A stack of these, 60 mm long, forms the magnetic core of an eight-pole servo rotor that runs at 3000 rpm and passes 7.1 N m to its shaft, whose knurled seat measures 20.037 to 20.050 mm over its crests. Magnet tiles with an inner radius of 19.03 mm and straight sides 12.8 mm apart are bonded round it, centred at 0° and every 45°, and must be located while the adhesive cures. Brass rings at both ends draw the stack together with four 3 mm pins at radius 14.5, at 0° and every 90°; 3.6 million are wanted yearly, and other stack lengths will follow.

Since other lengths will follow, the core is built from sheets: one progressive die serves them all, where a turned core would need its own part each time. The sheet is 0.5 mm M400-50A.

The outside is 38 mm, which leaves 0.03 mm under the tiles for adhesive. Between neighbouring tiles stands a nib, 1.6 mm wide and 0.6 mm high, with about 0.15 mm of play on each side. It spaces the tiles without a jig.

The bore is 20 ±0.028 mm, so every sheet is 0.01 to 0.08 mm tight on the knurl's crests.

Four pin holes of 3.1 mm and four lightening holes of 4 mm lie at radius 14.5, each under the middle of a magnet. There the flux divides to left and right, so the holes cross the least of it.

The part in CadQuery (millimetres):

```python
"""Rotor lamination. With a nib between each two magnets, and a rivet hole or a lightening hole under the middle of each."""

from math import cos, radians, sin
import cadquery as cq

SHEET_T = 0.5
POLES, CORE_D, CORE_BORE = 8, 38, 20
NIB_W, NIB_H, PIN_HOLE_D, PIN_HOLE_R, LIGHTENING_D = 1.6, 0.6, 3.1, 14.5, 4


def quarters(point):
    """A point and its three copies, a quarter turn apart."""
    x, y = point
    return [(x, y), (-y, x), (-x, -y), (y, -x)]


def polar(r, angle):
    return (r * cos(radians(angle)), r * sin(radians(angle)))


def ring(inside, outside):
    return cq.Workplane("XY").circle(outside / 2).circle(inside / 2)


PIN_HOLES, LIGHTENING_HOLES = quarters((PIN_HOLE_R, 0)), quarters(polar(PIN_HOLE_R, 45))

nibs = (
    cq.Workplane("XY")
    .polarArray(CORE_D / 2, 180 / POLES, 360, POLES)
    .box(2 * NIB_H, NIB_W, SHEET_T, centered=(True, True, False))
    .edges("|Z")
    .fillet(0.3)
)

sheet = (
    ring(CORE_BORE, CORE_D)
    .extrude(SHEET_T)
    .union(nibs)
    .pushPoints(PIN_HOLES)
    .circle(PIN_HOLE_D / 2)
    .cutThruAll()
    .pushPoints(LIGHTENING_HOLES)
    .circle(LIGHTENING_D / 2)
    .cutThruAll()
)

result = sheet
```
